- This is the visible body of a black toy spider: abdomen, thorax, head, jaws and fangs. It covers the works.
- Datum: ground z = 0, centre plane x = 0, head toward −y; mm.
- Chassis: an oval plate, 47.3 × 49.9 about y = 0.6, with a nose up to 26.6 wide that runs forward to y = −48.7; underside at z = 5. Four 1.7 screws come up at (±6.6, −45.2) and (±20.4, 4.5), through faces at z = 8.3.
- Legs: two pairs a side, pivoted at x = ±6.3, y = −38.3 and −30.3. They leave sideways and rock up to 10° each way.
- Receiver dome: 5.2 diameter with a 7.4 flange, at y = −6.6, flange top at z = 33.8.
- Eyes: a row of three lenses a side, about (±7.9, −36.3, 22), each lit from behind.
- Nut of the battery hatch: M2, in a pocket of the chassis at (−14.3, 13.8) that is open above; its top is at z = 10.7, and the tip of its screw at z = 11.1. The shell keeps it in.
- Load: a hand, 50 N down at y = 0.6. Firm places below: z = 27.4 at (−8.9, 2.6), (−8.9, −7) and (8.8, −11.6); z = 24.6 at (8.8, 15.8).
- Height at most 40 with the dome. 200,000 a year.

A sculpted skin in this number is a moulding, and ABS gives a tough one that takes screws and cement. The wall is about 1.2 mm, but jaws and fangs are solid and may sink.

A thin dome should not carry 50 N alone. Four ribs hang from the roof and end 0.2 mm above the firm places, so the skin gives a little and then the works take the load. How far the skin bends between them needs a test. A fifth rib ends 0.2 mm above the hatch's nut and shuts it in; a notch in it clears the tip of the screw.

Legs leave through one arched gap on each side, open at the rim, so the shell drops over legs already fitted. The ends of each gap lean 3.5°, because core and cavity shut on each other there. Under the fangs the draft is turned round for the same mould opening.

The crease at the waist is rounded 0.6 mm outside and 1.8 mm inside, which keeps its wall even. Screw bosses of 3.6 mm are tied to the wall by ribs. Lenses and dome get sockets of their own. Grooves 0.6 mm wide draw the back shield and the segments.

The part in FreeCAD (millimetres):

```python
"""Shell."""

import math
import FreeCAD as App
import Part
from FreeCAD import Vector

WALL = 1.2
DRAFT = 0.7  # degrees, on ribs, posts and pockets
LEAD_IN = 0.3
PLAY = 0.15  # end float, and room round what is laid in
RUN = 0.1  # room round the wedge under the lenses
GAP = 0.2  # between two mouldings that nest or run on each other
SHUT_OFF = 3.5  # degrees, where the halves of a mould shut on each other
BELLY = 5  # underside of chassis and rim of shell, above the floor
SCREW_PILOT = 1.35
SCREW_BOSS = 3.6
ABDOMEN_Y, ABDOMEN_STRETCH = 0.6, 1.055  # middle of the abdomen; its length over its width
ABDOMEN = [(25.1, 2, 0), (25, 7, 0), (24.85, 12, 0), (24.5, 17, 0), (23.5, 22, 0.2), (21.6, 26, 0.5), (18.4, 30, 0.9), (14.4, 33.4, 1.2), (9.9, 35.9, 1.4),
           (5.2, 37.3, 1.4), (0.8, 37.8, 1.4)]  # half width, z, lean toward the tail
THORAX = [(-50.1, 6.8, 12.3, 13.6, 0.3), (-48.7, 9.4, 12.3, 14.5, 0.2), (-46, 11.1, 12.3, 16.3, 0.15), (-42, 11.9, 12.4, 19.6, 0.15), (-37, 12.7, 13.5, 23.3, 0.15),
          (-33, 13.4, 15, 25.8, 0.2), (-29, 14, 16.5, 27.3, 0.3), (-24, 14.6, 17, 27.9, 0.3), (-19, 14.8, 17, 28, 0.3), (-12, 14.8, 17, 27.5, 0.3)]
THORAX_ROOM = [(-48.9, 6.4, 11, 12.9, 0.3), (-47.9, 8.4, 11.3, 13.6, 0.2), (-45.6, 9.9, 11.8, 15.1, 0.15), (-42, 10.7, 12.1, 18.1, 0.15), (-37, 11.5, 13.3, 21.8, 0.15),
               (-33, 12.2, 14.8, 24.4, 0.2), (-29, 12.8, 16.3, 26, 0.3), (-24, 13.4, 17, 26.7, 0.3), (-19, 13.6, 17, 26.8, 0.3), (-10, 13.6, 17, 26.3, 0.3)]
HEAD = [(-49.6, 2.6, 11, 14.5, 0.2), (-49.2, 3.7, 12, 17, 0.2), (-48, 4.9, 14, 21.4, 0.2), (-46, 5.9, 16, 25.3, 0.2), (-43, 6.7, 18, 28.4, 0.2), (-39, 7.3, 20.5, 30.6, 0.15),
        (-35, 7.6, 22.5, 31.8, 0.1), (-31, 7.7, 24, 32.2, 0.1), (-27.5, 6.9, 24.5, 31.6, 0.1), (-25.5, 5.6, 24.5, 30.4, 0.1), (-24.3, 4.1, 24, 29, 0.1), (-23.6, 2.4, 23, 27.2, 0.1)]
HEAD_ROOM = [(-48.2, 2.6, 11.5, 15.5, 0.2), (-46.9, 3.8, 14, 20.8, 0.2), (-45.1, 4.8, 16, 24.5, 0.2), (-42.3, 5.5, 18, 27.4, 0.2), (-38.5, 6.1, 20.5, 29.5, 0.15),
             (-34.7, 6.4, 22.5, 30.6, 0.1), (-31, 6.5, 24, 31, 0.1), (-27.9, 5.7, 24.5, 30.4, 0.1), (-26.2, 4.5, 24.5, 29.4, 0.1), (-25.1, 2.8, 23.5, 27.7, 0.1)]
SHOULDER = ((9, -23, 21.3), 0, 5.1, 6.3, 7.2, 0.05, 4)
CHEEK = ((7.2, -44.7, 15.1), -17, 2.6, 4.9, 2.7, 0.45, 1.8)
THORAX_GROOVES = [-27.5, -33.1, -39.6]  # y of the seams between its segments
COLLAR_GROOVE = ((5.7, -21.4), -15, 7)  # seam between collar and shoulder: middle, heading, length
GROOVE, GROOVE_DEPTH = 0.6, 0.4
SHIELD = [(6.6, -18.3), (11.2, -13.4), (15.3, -5.6), (16.7, 3), (14.8, 12.4), (10.6, 18.2), (5.5, 21.8), (0, 24)]  # groove round the back panel
TAIL_CREASE, TAIL_CREASE_TOP = 7, 30  # degrees that each flank leans off the soft crease down the tail; z where it has faded
BACK_MARKS_Y, BACK_MARK_D, BACK_MARK_Z = (0.2, 4.3), 2.2, 37.55  # two faint dimples behind the dome
JAW_X, FANG_X = 2.1, 7.5
JAW = [(46.5, 0, 11.5, 16, 3.4), (48.8, 0, 10.6, 17, 4.8), (51.2, 0, 9.8, 16, 4.7), (53.2, 0, 9.4, 13.9, 3.4), (54.3, 0, 9.7, 12.1, 1.9), (54.7, 0, 10.3, 11.1, 0.7)]
FANG = [(47, 0, 10.4, 13.6, 3), (49.3, 0, 10.2, 14.4, 3.6), (51.8, 0.2, 9.2, 14.4, 4.6), (53.8, 0.2, 7.1, 13.4, 4.9), (55.8, -0.1, 5.4, 11.5, 4.5), (57.3, -0.4, 5.1, 9.2, 3.3),
        (58, -0.6, 5.5, 7.6, 1.9), (58.2, -0.6, 6.1, 6.9, 0.8)]
WAIST_Y, WAIST_FILLET = (-22, -17), WALL / 2  # the crease where the abdomen meets shoulders and thorax lies between these; its radius
LEG_GAP, LEG_GAP_X = [(-42.6, 14.8), (-39.8, 17.6), (-26.6, 19.9), (-24.7, 18.9)], (6, 18)  # y, z of its arch; x from within the shell to outside it
MOUTH_WIDTH, MOUTH_Z = 13.2, 9.2
CHIN_Y = -47  # under the fangs the draft is turned round
FOREHEAD_Y, FOREHEAD_HOLE, FOREHEAD_RING = -45.3, 2.2, 3.8
EYE_AT, EYE_HEADING, EYE_RISE = (7.9, -36.3, 22), -5, 0.53  # middle lens of the left row
EYE_PITCH = 4.6
EYE_WIDTH = 3.2
EYE_LENGTH = 5.6
EYE_SINK, KEEL, KEEL_Y, KEEL_BOTTOM = 1.2, 1.65, (-6.2, 6), -4.5  # socket, and the wedge that leads the light to the lenses
DOME_Y = -6.6
DOME_D = 5.2
DOME_SEAT = 33.8
DOME_FLANGE = 7.4
NOSE_SCREW, RIM_SCREW = (6.6, -45.2), (20.4, 4.5)
SHELL_SCREWS = [(side * x, y) for x, y in (NOSE_SCREW, RIM_SCREW) for side in (1, -1)]
SCREW_SEAT = 7.1
BOSS_FOOT = SCREW_SEAT + WALL
EAR_AT = (-14.3, 13.8)
EAR_TOP = 7.8
NUT_SEAT = EAR_TOP + 1.3
NUT_HEIGHT = 1.6
HATCH_SCREW = (2, 6)
HATCH_SCREW_Z = BELLY + 0.1
LEFT_PLATE_X = (8.2, 9.4)
PLATE_TOP = 24.6
HORN_Y = 16.8
GEAR_WINDOW_X = (-8.4, -4.4)
GEAR_WINDOW_Y = (-11.2, 9.7)
BOARD_THICK = 0.8
BOARD_Z = PLATE_TOP + WALL + 0.8
BOARD_TOP = BOARD_Z + BOARD_THICK
FENCE, FENCE_X, FENCE_Y = 1, GEAR_WINDOW_X[0] - 1, GEAR_WINDOW_Y[0] - 1.1  # a fence on top of the works, which the first three ribs meet: thickness, outer faces
SIDE_CLIPS_Y = (2.6, -7)
FRONT_CLIPS_X = (8.8, -5.5)
SHELL_STOPS = [*((FENCE_X + FENCE / 2, y, FENCE, 2.8, BOARD_TOP) for y in SIDE_CLIPS_Y), (FRONT_CLIPS_X[0], FENCE_Y + 0.7, 2.4, 1.1, BOARD_TOP),
               (sum(LEFT_PLATE_X) / 2, HORN_Y - 1, 2.2, 1.1, PLATE_TOP), (EAR_AT[0] - 2.2, EAR_AT[1], 9.2, 1, NUT_SEAT + NUT_HEIGHT)]
TIP_NOTCH, TIP_NOTCH_TOP = 2.8, HATCH_SCREW_Z + HATCH_SCREW[1] + 0.7  # in the last of these ribs, over the hatch's nut: room for the tip of its screw


def tan(degrees):
    return math.tan(math.radians(degrees))


def ease(knots, values, at):
    """The value at a place on a smooth curve through the values that never overshoots them."""
    rates = [(b - a) / (v - u) for u, v, a, b in zip(knots, knots[1:], values, values[1:])]
    slopes = [rates[0], *(2 * p * q / (p + q) if p * q > 0 else 0 for p, q in zip(rates, rates[1:])), rates[-1]]
    k = min(max(sum(knot <= at for knot in knots) - 1, 0), len(rates) - 1)
    step = knots[k + 1] - knots[k]
    t = (at - knots[k]) / step
    return (1 + 2 * t) * (1 - t) ** 2 * values[k] + t * (1 - t) ** 2 * step * slopes[k] + t * t * (3 - 2 * t) * values[k + 1] + t * t * (t - 1) * step * slopes[k + 1]


def even(rows, count):
    """Rows at even steps through the given ones."""
    knots = [0]
    for a, b in zip(rows, rows[1:]):
        knots.append(knots[-1] + math.hypot(b[0] - a[0], max(abs(v - u) for u, v in zip(a[1:], b[1:]))))
    return [[ease(knots, column, knots[-1] * i / (count - 1)) for column in zip(*rows)] for i in range(count)]


def loft(sections):
    """A smooth solid through closed wires."""
    return Part.makeLoft(sections, True, False, False, 8)


def arched(rows, base, inset=0.0, chin=-math.inf):
    """A body along y with drafted flanks and an arched back. Ahead of chin the flanks lean the other way."""
    sections = []
    for y, half, shoulder, crown, full in even(rows, 20):
        foot, rise, lean = half - inset, crown - inset - shoulder, tan(1.2) * min(max((y - chin) / 1.5, -1), 1)
        side, first = foot - lean * (shoulder - base), 0.63 + 0.32 * full
        poles = [(side, shoulder), (side - lean * first * rise, shoulder + first * rise), (side * (0.49 + 0.36 * full), shoulder + (1.6 - first / 2) * rise)]
        back = Part.BezierCurve()
        back.setPoles([Vector(way * x, y + lean * (z - shoulder), z) for way in (1, -1) for x, z in poles[::way]])
        corners = [Vector(x, y + lean * (z - shoulder), z) for x, z in ((-side, shoulder), (-foot, base), (foot, base), (side, shoulder))]
        sections.append(Part.Wire([back.toShape(), *(Part.LineSegment(a, b).toShape() for a, b in zip(corners, corners[1:]))]))
    return loft(sections)


def oval(middle, first, second, crease=None):
    """A closed outline about middle with two half axes, starting at the end of the first. There it may come to a crease of so many degrees."""
    rim = [Vector(*middle) + Vector(*first) * math.cos(k * math.pi / 6) + Vector(*second) * math.sin(k * math.pi / 6) for k in range(12)]
    knots = [float(k) for k in range(13)]
    curve = Part.BSplineCurve()
    if crease is None:
        curve.interpolate(Points=rim, PeriodicFlag=True, Parameters=knots)
        return Part.Wire([curve.toShape()])
    along, out = Vector(*second) * (math.pi / 6), Vector(*first) * (math.pi / 6 * tan(crease))
    point = rim[0] + out * 0.25
    # the poles of a cubic spline through the rim, with its tangents at the crease given
    poles = [point, point + (along - out) * (1 / 3), *rim[1:], point - (along + out) * (1 / 3), point]
    for _ in range(40):
        for k in range(1, 12):
            before, after = 1 / 4 if k == 1 else 1 / 6, 1 / 4 if k == 11 else 1 / 6
            poles[k + 1] = (rim[k] - poles[k] * before - poles[k + 2] * after) * (1 / (1 - before - after))
    curve.buildFromPolesMultsKnots(poles, [4] + [1] * 11 + [4], knots, False, 3)
    return Part.Wire([curve.toShape()])


def limb(rows, count):
    """A round limb along x, through upright oval sections."""
    return loft([oval((x, y, (low + high) / 2), (0, 0, (low - high) / 2), (0, width / 2, 0)) for x, y, low, high, width in even(rows, count)])


def layered(rows, stretch, rise=0.0):
    """An oval body through rows of half width, z and y, longer along y by stretch and rising along y."""
    return loft([oval((0, y, z), (0, half * stretch, half * stretch * rise), (half, 0, 0)) for half, z, y in rows])


def abdomen(inset=0.0):
    rows = []
    for k, (half, z, lean) in enumerate(ABDOMEN):
        (half0, z0, _), (half1, z1, _) = ABDOMEN[max(k - 1, 0)], ABDOMEN[min(k + 1, len(ABDOMEN) - 1)]
        normal = Vector(z1 - z0, half0 - half1, 0).normalize()
        rows.append((half - inset * normal.x, z - inset * normal.y, ABDOMEN_Y + lean))
    if inset:
        return layered(rows, ABDOMEN_STRETCH)
    return loft([oval((0, y, z), (0, half * ABDOMEN_STRETCH, 0), (half, 0, 0), TAIL_CREASE * min(max((TAIL_CREASE_TOP - z) / 8, 0), 1)) for half, z, y in rows])


def mound(half, length, height, rise, depth):
    """An oval cushion over its equator at the origin, on a drafted foot."""
    foot = [(half + down * tan(3), -down, 0) for down in (depth, depth / 2)]
    cap = [(half * math.cos(math.radians(a)) * (1 - a / 2000), height * math.sin(math.radians(a)), 0) for a in (0, 17, 34, 51, 68, 85)]
    return layered(foot + cap, length / half, rise)


def sided(shape, side, at, heading=0):
    """A shape set down on one side of the middle."""
    place = App.Placement(Vector(side * at[0], at[1], at[2]), App.Rotation(Vector(0, 0, 1), side * heading))
    return shape.transformed(place.toMatrix())


def post(x, y, d, root, tip):
    """A drafted round post or hole along z; d holds at its tip."""
    height = abs(tip - root)
    wide = d / 2 + height * tan(DRAFT)
    if tip > root:
        return Part.makeCone(wide, d / 2, height, Vector(x, y, root))
    return Part.makeCone(d / 2, wide, height, Vector(x, y, tip))


def rib(x0, x1, y0, y1, root, tip):
    """A drafted rib or pocket along z; its sizes hold at its tip."""
    height = abs(tip - root)
    grow = height * tan(DRAFT)
    low, high = (grow, 0) if tip > root else (0, grow)
    half_x, half_y = abs(x1 - x0) / 2, abs(y1 - y0) / 2
    block = Part.makeWedge(-half_x - low, 0, -half_y - low, -half_y - high, -half_x - high,
                           half_x + low, height, half_y + low, half_y + high, half_x + high)
    block.Placement = App.Placement(Vector((x0 + x1) / 2, (y0 + y1) / 2, min(root, tip)), App.Rotation(Vector(1, 0, 0), 90))
    return block


def across(outline, x0, x1):
    """An outline in y and z, drawn out from x0 to x1."""
    points = [Vector(x0, y, z) for y, z in outline]
    return Part.Face(Part.makePolygon(points + points[:1])).extrude(Vector(x1 - x0, 0, 0))


def bore(x, y, d, mouth, end, draft=0, lead=LEAD_IN):
    """A hole along z with a lead-in at its mouth; d holds at its end."""
    way, wide = math.copysign(1, end - mouth), d / 2 + abs(end - mouth) * tan(draft)
    lead = min(lead, d / 5)
    outline = [(0, mouth), (wide + lead, mouth), (wide, mouth + way * lead), (d / 2, end), (0, end)]
    points = [Vector(x + r, y, z) for r, z in outline]
    return Part.Face(Part.makePolygon(points + points[:1])).revolve(Vector(x, y, 0), Vector(0, 0, 1), 360)


def snout_part(rows, x, side):
    """A jaw or a fang, pointing forward."""
    place = App.Placement(Vector(side * x, 0, 0), App.Rotation(Vector(0, 0, 1), -90))
    return limb([(s, side * t, *rest) for s, t, *rest in rows], 14).transformed(place.toMatrix())


def waist(part, below, beside=0.0):
    """The edges along which the abdomen meets what lies ahead of it, under a height and so far to each side or more."""
    edges = []
    for e in part.Edges:
        ends = [e.valueAt(e.FirstParameter), e.valueAt(e.LastParameter)]
        if not all(WAIST_Y[0] < p.y < WAIST_Y[1] for p in ends):
            continue
        middle = e.valueAt(e.getParameterByLength(e.Length / 2))
        if WAIST_Y[0] < middle.y < WAIST_Y[1] and middle.z < below and abs(middle.x) >= beside:
            edges.append(e)
    return edges


def above(part, z):
    """What lies over a height."""
    return part.common(Part.makeBox(200, 200, 100, Vector(-100, -100, z)))


def leg_gap(side):
    """Its two ends lean apart toward the rim"""
    (front, front_z), (rear, rear_z), foot = LEG_GAP[0], LEG_GAP[-1], BELLY - 2
    outline = [(front - (front_z - foot) * tan(SHUT_OFF), foot), *LEG_GAP, (rear + (rear_z - foot) * tan(SHUT_OFF), foot)]
    return across(outline, *(side * x for x in LEG_GAP_X))


def shell_body():
    """The whole outside of the shell, as a solid that runs on below the rim."""
    panels = []
    for grow in (GROOVE / 2, -GROOVE / 2):
        edge = [(x + grow * x / math.hypot(x, y), y + grow * y / math.hypot(x, y)) for x, y in SHIELD]
        right, left = Part.BSplineCurve(), Part.BSplineCurve()
        right.interpolate([Vector(x, y, 20) for x, y in edge])
        left.interpolate([Vector(-x, y, 20) for x, y in edge])
        x, y = edge[0]
        front = Part.makePolygon([Vector(-x, y, 20), Vector(0, y - 4, 20), Vector(x, y, 20)])
        panels.append(Part.Face(Part.Wire([right.toShape(), left.toShape(), *front.Edges])).extrude(Vector(0, 0, 20)))
    shield_groove = panels[0].cut(panels[1]).cut(abdomen().translated(Vector(0, 0, -1.3 * GROOVE_DEPTH)))

    seams = [Part.makeBox(40, GROOVE, 20, Vector(-20, y - GROOVE / 2, 12)) for y in THORAX_GROOVES]
    at, heading, length = COLLAR_GROOVE
    for side in (1, -1):
        seams.append(sided(Part.makeBox(GROOVE, length, 8, Vector(-GROOVE / 2, -length / 2, -4)), side, (*at, 28), heading))
    seams = seams[0].multiFuse(seams[1:]).cut(arched(THORAX, 2.5, GROOVE_DEPTH))
    thorax = arched(THORAX, 3, chin=CHIN_Y).cut(seams)

    head = arched(HEAD, 8)
    ring = post(0, FOREHEAD_Y, FOREHEAD_RING, 20, 32).common(head.translated(Vector(0, 0, 0.7)))

    body = abdomen().cut(shield_groove)
    for y in BACK_MARKS_Y:
        body = body.cut(post(0, y, BACK_MARK_D, 40, BACK_MARK_Z))
    at, heading, *sizes = SHOULDER
    for side in (1, -1):
        body = body.fuse(sided(mound(*sizes), side, at, heading))
    body = body.makeFillet(WAIST_FILLET, waist(body, at[2] + sizes[2] / 2, at[0]))
    body = body.fuse(thorax)
    body = body.makeFillet(WAIST_FILLET, waist(body, THORAX[-1][2], at[0]))
    body = body.fuse(head)
    body = body.fuse(ring)
    at, heading, *sizes = CHEEK
    for side in (1, -1):
        body = body.fuse(sided(mound(*sizes), side, at, heading))
        body = body.fuse(snout_part(JAW, JAW_X, side))
        body = body.fuse(snout_part(FANG, FANG_X, side))
    return body


def eye_slope(z, length, width, up):
    """All over (up > 0) or under a plane that rises with the row of lenses."""
    return across([(-length / 2, z - EYE_RISE * length / 2), (length / 2, z + EYE_RISE * length / 2), (length / 2, z + up), (-length / 2, z + up)], -width / 2, width / 2)


def keel(grow, bottom):
    """The wedge under a row of lenses, or the slot for it. The lamp shines into its rear end."""
    return rib(-KEEL / 2 - grow, KEEL / 2 + grow, KEEL_Y[0] - grow, KEEL_Y[1] + grow, 3, bottom).common(eye_slope(0.3 - EYE_SINK, 20, 8, -12))


def eye_places():
    return [(0, k * EYE_PITCH, k * EYE_PITCH * EYE_RISE) for k in (-1, 0, 1)]


def shell_hollow():
    """What the core forms: the room between the bosses and seats, the leg gaps and the mouth."""
    half_x, half_y = EYE_WIDTH / 2 + 0.9, 1.5 * EYE_PITCH + 1.2
    seat = rib(-half_x, half_x, -half_y, half_y, 12, -8).cut(eye_slope(-EYE_SINK - 1, 20, 8, -12))  # of the lenses

    hollow = abdomen(WALL).fuse(arched(THORAX_ROOM, 3.5))
    hollow = hollow.fuse(arched(HEAD_ROOM, 7))
    at, heading, half, length, height, rise, depth = SHOULDER
    for side in (1, -1):
        hollow = hollow.fuse(sided(mound(half - WALL, length - WALL, height - WALL, rise, depth), side, at, heading))
        hollow = hollow.cut(sided(seat, side, EYE_AT, EYE_HEADING))
        hollow = hollow.fuse(leg_gap(side))
    hollow = hollow.fuse(rib(-MOUTH_WIDTH / 2, MOUTH_WIDTH / 2, -51, -47.5, 3, MOUTH_Z))
    hollow = hollow.cut(post(0, DOME_Y, DOME_FLANGE + 0.6, 40, DOME_SEAT))  # seat of the dome
    for x, y, wide, long, z in SHELL_STOPS:
        hollow = hollow.cut(rib(x - wide / 2, x + wide / 2, y - long / 2, y + long / 2, 40, z + GAP))
    notch = rib(-TIP_NOTCH / 2, TIP_NOTCH / 2, -TIP_NOTCH / 2, TIP_NOTCH / 2, NUT_SEAT + NUT_HEIGHT, TIP_NOTCH_TOP)
    hollow = hollow.fuse(notch.translated(Vector(EAR_AT[0], EAR_AT[1], 0)))
    for x, y in SHELL_SCREWS:  # bosses, tied to the wall
        hollow = hollow.cut(post(x, y, SCREW_BOSS, 32 if (abs(x), y) == RIM_SCREW else 18.5, BOSS_FOOT))
        hollow = hollow.cut(rib(x, x + math.copysign(4, x), y - 0.45, y + 0.45, 26 if y > 0 else 16, BOSS_FOOT + 2.2))
        depth = 12 if y > 0 else 5.6
        hollow = hollow.fuse(bore(x, y, SCREW_PILOT - (2 * depth - 5) * tan(DRAFT), BOSS_FOOT, BOSS_FOOT + depth, DRAFT))
    hollow = above(hollow, BELLY - 1)
    return hollow.makeFillet(WAIST_FILLET + WALL, waist(hollow, THORAX[-1][3]))


def shell_openings():
    """What the cavity forms: the holes for the dome and in the forehead, and the sockets of the lenses."""
    half = EYE_WIDTH / 2 + PLAY
    lenses = [layered([(half, z - 3.5, y), (half + (12 - z) * tan(DRAFT), 8.5, y)], EYE_LENGTH / EYE_WIDTH) for _, y, z in eye_places()]
    socket = lenses[0].fuse(lenses[1]).fuse(lenses[2]).removeSplitter()
    socket = socket.cut(eye_slope(-EYE_SINK, 20, 8, -12))
    socket = socket.fuse(keel(RUN, KEEL_BOTTOM - 3).cut(eye_slope(-EYE_SINK - 3, 20, 8, -12)))
    return [post(0, DOME_Y, DOME_D + PLAY, 40, DOME_SEAT - 0.5), post(0, FOREHEAD_Y, FOREHEAD_HOLE, 32, 20.5), *(sided(socket, side, EYE_AT, EYE_HEADING) for side in (1, -1))]


def make_shell():
    shell = shell_body().cut(shell_hollow())
    for opening in shell_openings():
        shell = shell.cut(opening)
    return above(shell, BELLY)


result = make_shell()
Part.show(result)
```
